The nose of a spraying drone holds one circuit board and three sealed electronic modules. They need a common support that can be loaded on the bench and lowered in as a unit.

Datum: the modules' mounting plane, upright and facing aft; heights are from the two posts that it stands on.

- The posts are 12 mm forward of the plane, 80 mm either side of the middle, for 3.5 mm tapping screws from above.
- The modules, 62 x 70 x 25 mm with their fins, sit aft of the plane at 68 mm spacing, centred 66 mm up. Each has screws 42 mm above and below its centre.
- Each module's connector, 26 x 12 mm, stands 4.4 mm forward of the plane.
- The board, 190 x 70 mm, stands upright ahead of them at the same height. Its holes are at 0 and 90 mm to each side, 30 mm up and down, and at 36 mm to each side on its centreline.
- All small screws are 2.9 mm tapping. The modules weigh 0.3 kg; landings reach 2 g.
- 1,000 a year.

One upright wall serves both faces: modules behind, board in front. It is 200 x 116 mm and 2.5 mm thick, moulded in ASA.

Each module has a 32 x 48 mm window for its connector. Bosses hold the board's back 9 mm forward of the modules' plane, so 4.6 mm remains beyond the connectors. The modules' screws go into similar bosses, 8 mm long. All of them stand on the front, so the back stays flat and the screw holes draw with the mould.

The load is small, about 6 N from the modules on landing, but it acts 66 mm above the posts and would rock a plain wall. A foot reaches 16.5 mm forward, and four 2 mm gussets tie it to the wall. The gussets slope away toward the toe. The two foot screws lie under the board, with about 25 mm above their heads, so they need an offset screwdriver.

The foot's underside and its two holes need one slide; everything else opens fore and aft.

The model, in CadQuery:

```python
"""Carrier. An upright wall in the nose: the board stands on its front, the three modules on its back.

Drawn where it sits in the drone: x is left, y aft, z up. The modules' plane is y = -440, and the posts end at z = 490."""

from math import radians, tan
import cadquery as cq

SIDES = (1, -1)  # left, right
PILOT = {2.9: 2.3, 3.5: 2.8, 4.2: 3.3}
DRAFT = 0.7  # of mouldings
LEAN = tan(radians(DRAFT))
CARRIER_Y, CARRIER_Z, CARRIER_FOOT, CARRIER_FEET = -440, 556, 490, [(x, -452) for x in (-80, 80)]
CARRIER_HOLES = [(x, y) for x in (-90, 0, 90) for y in (-30, 30)] + [(s * 36, 0) for s in SIDES]
MODULE_X, MODULE_EAR = (-68, 0, 68), 42


def cone(at, way, d, long, lean=LEAN):
    return cq.Workplane(obj=cq.Solid.makeCone(d / 2, d / 2 - lean * long, long, cq.Vector(*at), cq.Vector(*way)))


CARRIER_HALF, CARRIER_WALL = 100, 2.5

front, toe = CARRIER_Y - CARRIER_WALL, CARRIER_Y - 19
carrier = (
    cq.Workplane("XZ", origin=(0, CARRIER_Y, 0))
    .center(0, (CARRIER_FOOT + CARRIER_Z + 50) / 2)
    .rect(2 * CARRIER_HALF, CARRIER_Z + 50 - CARRIER_FOOT)
    .extrude(CARRIER_WALL)
    .edges("|Y")
    .fillet(4)
)
foot = (
    cq.Workplane("XZ", origin=(0, front, 0))
    .center(0, CARRIER_FOOT - 0.95)
    .rect(188, 8.1)
    .extrude(front - toe, taper=0.55)
)
carrier = carrier.union(foot)
for x in (-91, -30, 30, 91):
    rib = (
        cq.Workplane("XZ", origin=(0, front, 0))
        .center(x, CARRIER_FOOT + 13)
        .rect(2, 26)
        .extrude(front - toe - 1, taper=DRAFT)
    )
    carrier = carrier.union(rib)

slope = (
    cq.Workplane("YZ", origin=(-95, 0, 0))
    .polyline([
        (toe - 1, CARRIER_FOOT + 3.5),
        (front, CARRIER_FOOT + 25),
        (front, CARRIER_FOOT + 27),
        (toe - 1, CARRIER_FOOT + 27),
    ])
    .close()
    .extrude(190)
)
below = cq.Workplane("XY", origin=(-95, toe - 1, CARRIER_FOOT - 6)).box(190, CARRIER_Y - toe + 1, 6, centered=False)
windows = (
    cq.Workplane("XZ", origin=(0, CARRIER_Y, 0))
    .pushPoints([(x, CARRIER_Z) for x in MODULE_X])
    .rect(32, 48)
    .extrude(CARRIER_WALL)
    .edges("|Y")
    .fillet(3)
)
carrier = carrier.cut(slope).cut(below).cut(windows)

for x, z, high in [(x, s * MODULE_EAR, 8) for x in MODULE_X for s in SIDES] + [(x, z, 9) for x, z in CARRIER_HOLES]:
    carrier = carrier.union(cone((x, CARRIER_Y, CARRIER_Z + z), (0, -1, 0), 7, high))
    # A cored hole, whose mouth has that diameter.
    carrier = carrier.cut(cone((x, CARRIER_Y - high, CARRIER_Z + z), (0, 1, 0), PILOT[2.9] + 0.1, high))

carrier = carrier.cut(
    cq.Workplane("XY", origin=(0, 0, CARRIER_FOOT)).pushPoints(CARRIER_FEET).circle(3.9 / 2).extrude(4)
)

result = carrier
```
